A pipette's spacing slider must stay where the finger leaves it, yet move with no more than 6 N. On each side of the body, a sprung pad in a well presses outward on the slider's wing. This is the pad.

Distances are in mm from the well's floor, along its axis.
- Well: round, 4.3 wide at the floor and 4.4 at the mouth, 5.5 deep.
- Spring: stands on the floor, 4 outside and 3.1 inside. At its working length of 3.63 it presses with 4.5 N.
- Wing: a plain PC-ABS face at 5.71 on the axis, leaning 3.7° from square to it, which slides up to 18.2 across the axis at each change of spacing.
- The pad may be pushed in by 0.6. It must then stop by itself, before the spring's coils close.

The outside is wiped with 70% ethanol. 8,000 pads are needed a year.

The pad should rub evenly and wear neither itself nor the wing, so I choose acetal. At a friction of about 0.2, to be tested, two pads hold with 2 × 4.5 N × 0.2 = 1.8 N, well below the 6 N allowed for the finger.

The wing's lean brings it to 5.63 mm from the floor at the edge of the pad's flat. The spring takes 3.63 mm, which leaves 2 mm for the head. At 4.2 mm across, the head has about 0.1 mm of room a side in the well, and its 1.6 mm of full width are guided there. Its front narrows to a flat of 2.5 mm.

Behind the head a stem 3 mm long does two jobs. At 2.9 mm, tapering to 2.7 mm, it centres the spring. It also ends 0.6 mm above the floor and so limits how far the pad can be pushed in.

The shape is round and steps down both ways from the head, so a simple two-part mould, parted at the spring's seat, makes it.

The part in CadQuery (millimetres):

```python
"""Brake pad. A spring in each shell presses one against the slider's wing, which keeps the pitch.

Z points out of the well along its axis, from the pad's front flat, which lies 5.63 from the well's floor.
BRAKE_FLOOR and PAD_X are the distances of floor and flat from the middle of the body."""

import cadquery as cq

BRAKE_FLOOR = 8.4
PAD_X = 14.03
PAD_D = 4.2
PAD_T = 2
PAD_GIVE = 0.6
BRAKE_SPRING = dict(wire=0.45, outer=4, active_coils=3, free_length=5.3, fitted_length=PAD_X - PAD_T - BRAKE_FLOOR)


def turned(*profile):
    """A round solid about Z from corners (diameter, z)."""
    return (
        cq.Workplane("XZ")
        .polyline([(d / 2, z) for d, z in profile])
        .close()
        .revolve(360, (0, 0, 0), (0, 1, 0))
    )


stem, end = BRAKE_SPRING["outer"] - 2 * BRAKE_SPRING["wire"] - 0.2, BRAKE_FLOOR + PAD_GIVE - PAD_X
pad = turned((0, end), (stem - 0.2, end), (stem, -PAD_T), (PAD_D, -PAD_T), (PAD_D, -0.4), (2.5, 0), (0, 0))

result = pad
```
